A fixed brake disc, 10 mm thick with a 164.5 mm bore, has to be carried on the slew housing of a manipulator. Design the ring that joins them. The housing is a steel tube of 168 mm that steps down to 164 mm; the ring rests on that step, and the disc's underside lies 11.5 mm above it. Six M8 countersunk screws, 20 mm long, come down through the disc on a 198 mm circle. Six M16 hexagon bolts, 24 mm across flats, must drop past the ring on a 235 mm circle, midway between the screws. The brake presses down with 5.2 kN at 240 mm radius and drags with 0.5 kN m. The disc must run square to the housing's bearings. 150 a year, indoors.

The ring has to be stiff under the disc yet let the column's bolts through. I laser-cut it from S235, which welds readily to the housing. The 164.3 mm bore slips over the upper diameter, and the step sets its height for welding. Welding tilts a plate, so the top is faced square to the housing afterwards.

An outside diameter of 220 mm leaves 7 mm of metal outside each M8 hole. The bolt circle runs just beyond that edge, so six scallops of 36 mm diameter are cut into it. A 24 mm hexagon is 27.7 mm over its corners and passes with 4 mm all round. Behind each scallop 17 mm of ring remains.

The screws reach 10 mm into the 11.5 mm plate, which is enough thread for M8. The drag puts 500 / 0.099 / 6 = 840 N on each.

The part in build123d (millimetres):

```python
"""Disc collar."""

from math import cos, radians, sin
from build123d import *

WELD_PLAY = 0.3
FLANGE_PCD = 235
FLANGE_BOLTS = 6
COLLAR_D, COLLAR_T, COLLAR_PCD, COLLAR_SCREWS = 220, 11.5, 198, 6
COLLAR_SEAT, COLLAR_NOTCH = 164, 36  # the collar stops on a shoulder, and lets the column's bolts drop past


def ring_of(pcd, count, start=0):
    return [(pcd / 2 * cos(radians(start + k * 360 / count)), pcd / 2 * sin(radians(start + k * 360 / count))) for k in range(count)]


def round_plate(d, bore=0):
    with BuildSketch() as plate:
        Circle(d / 2)
        if bore:
            Circle(bore / 2, mode=Mode.SUBTRACT)
    return plate.sketch


FLANGE_HOLES = ring_of(FLANGE_PCD, FLANGE_BOLTS, 30)
COLLAR_HOLES = ring_of(COLLAR_PCD, COLLAR_SCREWS)

with BuildPart() as collar:
    with BuildSketch():
        add(round_plate(COLLAR_D, COLLAR_SEAT + WELD_PLAY))
        with Locations(*FLANGE_HOLES):
            Circle(COLLAR_NOTCH / 2, mode=Mode.SUBTRACT)
    extrude(amount=COLLAR_T)
    with Locations(*COLLAR_HOLES):
        Hole(8 / 2)

result = collar.part
```
